Driven by a drill with a 13 mm chuck at up to 3,000 rpm, this shaft turns a wood cutter and slides down with it through two needle bearings that run directly on its 15 mm surface. Measured down from the face where its depth collar lands, the bearings' centres are at about 16 and 85 mm and the door's edge is at 150 mm, and the lower end must reach at least 70 mm into the door with the 10.5 mm high collar still on the full diameter; cutters have M10 x 1.5 studs, are 35 mm long and are changed with a 13 mm spanner. A snag gives 15 N m, the cutter is pushed sideways with 100 N, we have no grinding machine, and 5,000 are needed a year.

Needles running directly on the shaft need a hard, round surface, and we cannot grind one. So I buy 15 mm h6 shafting, already hardened and ground, and machine only the ends.

The length adds up from the landing face: 226.5 mm down puts the nose 76.5 mm into the door; above it come 10.5 mm for the collar, 8 mm of spanner flats and a 30 mm shank, 275 mm in all.

The shank is turned to 10 mm, with three flats 4.3 mm from the axis for the chuck's jaws. Even the 8.6 mm circle inside those flats carries 15 N m at 120 MPa. Sharp corners would raise that, so the shank and every flat end in a 1.5 mm radius.

The nose is drilled 24 mm deep and tapped M10 for 18 mm, in the softer core.

At full depth 100 N bends the cutter's tip about 0.5 mm, so deep pockets need light passes.

CAD program (FreeCAD, mm):

```python
"""Spindle. z runs up from the nose; at full depth the face where the collar lands is at z = 226.5."""

from math import cos, radians, tan

import FreeCAD as App
import Part
from FreeCAD import Vector

SPINDLE_D = 15
SPINDLE_L = 275
SPINDLE_CHAMFER = 0.5
SHANK_CHAMFER = 1.2
SHANK_D, SHANK_L, SHANK_FLAT = 10, 30, 4.3  # three flats for a 13 mm drill chuck
ROOT_R = 1.5  # at the foot of the shank and of every flat, against fatigue
SPANNER_AF, SPANNER_L, SPANNER_ANGLE = 13, 8, 20  # for a 13 mm spanner
NOSE_THREAD, NOSE_TAP, NOSE_DRILL = 10, 18, 24  # M10 x 1.5 for the cutters' studs


def drilled(d, depth):
    """A blind hole from z = 0 up, with a drill's point of 140 degrees."""
    outline = Part.makePolygon([
        Vector(0, 0, 0),
        Vector(0, 0, depth),
        Vector(d / 2, 0, depth - d / 2 * tan(radians(20))),
        Vector(d / 2, 0, 0),
        Vector(0, 0, 0),
    ])
    return Part.Face(outline).revolve(Vector(0, 0, 0), Vector(0, 0, 1), 360)


def flat(r, foot):
    """What a bull-nosed cutter takes off the spindle beyond x = r, down to z = foot."""
    box = Part.makeBox(SPINDLE_D, 2 * SPINDLE_D, 2 * SHANK_L, Vector(0, -SPINDLE_D, 0))
    root = [e for e in box.Edges if e.CenterOfMass.Length < 1e-6]
    return box.makeFillet(ROOT_R, root).translated(Vector(r, 0, foot))


shoulder = SPINDLE_L - SHANK_L
body = Part.makePolygon([
    Vector(0, 0, 0),
    Vector(SPINDLE_D / 2 - SPINDLE_CHAMFER, 0, 0),
    Vector(SPINDLE_D / 2, 0, SPINDLE_CHAMFER),
    Vector(SPINDLE_D / 2, 0, shoulder - SPINDLE_CHAMFER),
    Vector(SPINDLE_D / 2 - SPINDLE_CHAMFER, 0, shoulder),
    Vector(SHANK_D / 2 + ROOT_R, 0, shoulder),
])
mid = ROOT_R * (1 - cos(radians(45)))
root = Part.Arc(
    Vector(SHANK_D / 2 + ROOT_R, 0, shoulder),
    Vector(SHANK_D / 2 + mid, 0, shoulder + mid),
    Vector(SHANK_D / 2, 0, shoulder + ROOT_R),
).toShape()
shank = Part.makePolygon([
    Vector(SHANK_D / 2, 0, shoulder + ROOT_R),
    Vector(SHANK_D / 2, 0, SPINDLE_L - SHANK_CHAMFER),
    Vector(SHANK_D / 2 - SHANK_CHAMFER, 0, SPINDLE_L),
    Vector(0, 0, SPINDLE_L),
    Vector(0, 0, 0),
])
profile = Part.Wire(body.Edges + [root] + shank.Edges)
spindle = Part.Face(profile).revolve(Vector(0, 0, 0), Vector(0, 0, 1), 360)
for angle in (0, 120, 240):
    spindle = spindle.cut(flat(SHANK_FLAT, shoulder).rotated(Vector(0, 0, 0), Vector(0, 0, 1), angle))
for angle in (SPANNER_ANGLE, SPANNER_ANGLE + 180):
    spindle = spindle.cut(
        flat(SPANNER_AF / 2, shoulder - SPANNER_L).rotated(Vector(0, 0, 0), Vector(0, 0, 1), angle)
    )
spindle = spindle.cut(drilled(8.5, NOSE_DRILL))
spindle = spindle.cut(Part.makeCylinder(NOSE_THREAD / 2, NOSE_TAP))

result = spindle.removeSplitter()
Part.show(result)
```
